- Front panel of a microphone body, seen at arm's length; 50,000 a year.
- Measure forward from the body's axis and down from its pivot.
- It slides from above into a metal housing, 64 mm across at its top edge (2 mm down), with walls from 2.3 mm and 0.7 degrees of taper. The opening is 39 mm wide at its half-round end, centred 34 mm down, and widens upward by 1 degree a side.
- A collar with a 62 mm bore closes over the top, up to pivot level, where the rim of a mesh dome rests on panel and housing.
- Inside the housing's top lies a deck, 59.1 mm across, from 4 to 2 mm down. It backs the panel's top edge, and the flange must end below it.
- Behind: a control board, front face 19 mm forward. Four ST2.2 screws come from behind, 16 mm either side, 8 and 37 mm down.
- Through it: a light ring, 31.5 mm across, 22.5 mm down, and a 9 mm knob, 46.5 mm down.
- The selector inside the ring has three settings: left, up and right.
- 50 N on a knob pushes the board rearward; the housing backs the board's lower edge.
- It must not rattle or pull out.

The panel continues the housing's curve and taper, so only a fine seam parts them. It is moulded in ABS with a straight pull from front to back.

The edge clears the opening by 0.15 mm, and four small ribs on it are crushed as the panel slides in, which stops rattle. A flange laps 2 mm behind the metal wall, so the panel can't be pulled forward. On top, a lip 2 mm high enters the collar, which then shuts the panel in.

Four bosses reach back to the board, with 1.7 mm pilot holes 6.2 mm deep. A push on the selector loads each screw with about 50 / 4 = 12.5 N.

The ring's hole is about 32 mm and the knob's about 9.8 mm at the back, and both widen outward for draft. The knob gets more play because it turns. Three marks, 0.3 mm deep, show the selector's settings.

The part in FreeCAD (millimetres):

```python
"""Control panel."""

from math import cos, radians, sin, tan
import FreeCAD as App
import Part
from FreeCAD import Vector

BODY_R = 32
SEAM_Z = -2
BOTTOM_Z = -68.5
CORNER_R = 20
TAPER = 0.7
ROOM_R = 29.7
FLOOR_Z = -64.5
ROOM_CORNER = 15.5
ROOM_TAPER = 1.2
WALL = 2
DRAFT = 1
PLAY = 0.15
ROOT = 0.5
LIP_T = 1.2
PANEL_R, PANEL_Z = 19.5, -34
NOTCH_BACK = 6
FLANGE_W = 2
FLANGE_T = 1.5
SELECTOR_Z = -22.5
VOLUME_Z = -46.5
VOLUME_D = 9
RING_D = 31.5
TICK_R = 17.5
TICK_L = 1.5
TICK_W = 0.6
TICK_DEPTH = 0.3
INDEX = 90
KNOB_BACK = 27.5
CONTROL_FACE = 19
RIB_R = 0.3
DECK_Z = -4
PILOT_D = 1.7
CONTROL_HOLES = [(s * 16, SELECTOR_Z + t * 14.5) for s in (-1, 1) for t in (-1, 1)]


def run(height, angle=DRAFT):
    """How far a wall leans over its height."""
    return height * tan(radians(angle))


def front(forward):
    """A plane that faces the user."""
    turn = App.Rotation(Vector(0, -1, 0), Vector(0, 0, 1), Vector(-1, 0, 0))
    return App.Placement(Vector(-forward, 0, 0), turn)


def peg(x, y, r, length, taper=DRAFT):
    """A drafted round solid, from the control face forward."""
    solid = Part.makeCone(r, r - run(length, taper), length, Vector(x, y, 0))
    solid.Placement = front(CONTROL_FACE)
    return solid


def cup(r, bottom, corner, taper, gap):
    """A tapering solid under the seam with a round corner, less gap all round."""
    r -= gap
    bottom += gap
    corner -= gap
    foot = r - run(SEAM_Z - bottom, taper)
    lean = radians(taper)
    middle = radians(45 + taper / 2)
    # centre of the round corner
    x = foot + run(corner, taper) - corner / cos(lean)
    z = bottom + corner
    low = Vector(x, 0, bottom)
    high = Vector(x + corner * cos(lean), 0, z - corner * sin(lean))
    arc = Part.Arc(low, Vector(x + corner * cos(middle), 0, z - corner * sin(middle)), high)
    lines = Part.makePolygon([high, Vector(r, 0, SEAM_Z), Vector(0, 0, SEAM_Z), Vector(0, 0, bottom), low])
    side = Part.Face(Part.Wire([arc.toShape()] + lines.Edges))
    return side.revolve(Vector(0, 0, 0), Vector(0, 0, 1), 360)


def skin(gap=0):
    return cup(BODY_R, BOTTOM_Z, CORNER_R, TAPER, gap)


def room(gap=0):
    return cup(ROOM_R, FLOOR_Z, ROOM_CORNER, ROOM_TAPER, gap)


def lip():
    """Stands on shell and panel; it centres the collar and carries the mesh."""
    lean = run(-SEAM_Z, 2 * DRAFT)
    side = Part.makePolygon([
        Vector(ROOM_R, 0, SEAM_Z),
        Vector(ROOM_R + LIP_T, 0, SEAM_Z),
        Vector(ROOM_R + LIP_T - lean, 0, 0),
        Vector(ROOM_R + lean, 0, 0),
        Vector(ROOM_R, 0, SEAM_Z),
    ])
    return Part.Face(side).revolve(Vector(0, 0, 0), Vector(0, 0, 1), 360)


def corners(r, top, depth):
    """The straight part of the panel's U at a depth of the notch, from the arc's centre round."""
    x, y = r * cos(radians(DRAFT)), PANEL_Z - r * sin(radians(DRAFT))
    top_x = x + run(top - y)
    return [
        Vector(0, PANEL_Z, depth),
        Vector(x, y, depth),
        Vector(top_x, top, depth),
        Vector(-top_x, top, depth),
        Vector(-x, y, depth),
    ]


def notch(r, top=WALL):
    """The panel's U, run through the front of the body."""
    r += run(KNOB_BACK - NOTCH_BACK)
    inset = run(BODY_R)
    back = corners(r, top, 0)
    ahead = corners(r - inset, top - inset, BODY_R)
    sides = [[back[i - 1], back[i], ahead[i], ahead[i - 1]] for i in range(len(back))]
    shell = Part.Shell([
        Part.Face(Part.makePolygon(points + points[:1]))
        for points in [back, ahead] + sides
    ])
    shell.sewShape()
    centre, axis = Vector(0, PANEL_Z, 0), Vector(0, 0, 1)
    bend = Part.makeCone(r, r - inset, BODY_R, centre, axis, 180 - 2 * DRAFT)
    bend = bend.rotated(centre, axis, 180 + DRAFT)
    solid = Part.Solid(shell).fuse(bend).removeSplitter()
    solid.Placement = front(NOTCH_BACK)
    return solid


def pilots(depth):
    """Drafted holes for tapping screws, from their mouths forward."""
    return [peg(x, y, (PILOT_D + run(depth)) / 2, depth) for x, y in CONTROL_HOLES]


bosses = [
    peg(x, y, 2.2, BODY_R, -DRAFT).common(skin(WALL / 2))
    for x, y in CONTROL_HOLES
]
tick = Part.makeBox(
    BODY_R, TICK_L, TICK_W,
    Vector(-CONTROL_FACE - BODY_R, TICK_R - TICK_L / 2, SELECTOR_Z - TICK_W / 2),
)
ticks = [
    tick.rotated(Vector(0, 0, SELECTOR_Z), Vector(1, 0, 0), angle).cut(skin(TICK_DEPTH))
    for angle in (0, INDEX, 2 * INDEX)
]
flange = (  # laps behind the shell's wall
    notch(PANEL_R + FLANGE_W, DECK_Z)
    .cut(notch(PANEL_R - FLANGE_W))
    .cut(room(FLANGE_T))
)
ribs = [  # are crushed in the shell's notch, so that the panel doesn't rattle
    peg(-(PANEL_R + run(z - PANEL_Z) - RIB_R / 3), z, RIB_R, KNOB_BACK - CONTROL_FACE)
    .common(skin(ROOT))
    .cut(room(ROOT))
    for z in (2 * DECK_Z, PANEL_Z)
]
ribs += [rib.mirror(Vector(0, 0, 0), Vector(0, 1, 0)) for rib in ribs]
openings = [
    peg(0, SELECTOR_Z, RING_D / 2 + PLAY, BODY_R, -DRAFT),
    peg(0, VOLUME_Z, VOLUME_D / 2 + 0.25, BODY_R, -DRAFT),
]
panel = (
    skin()
    .cut(room().cut(flange))
    .fuse(lip())
    .common(notch(PANEL_R - PLAY).fuse(room(PLAY)))
    .removeSplitter()
    .fuse(ribs)
    .fuse(bosses)
    .cut(ticks)
    .cut(openings)
    .cut(pilots(6.2))
    .removeSplitter()
)

result = panel
Part.show(result)
```
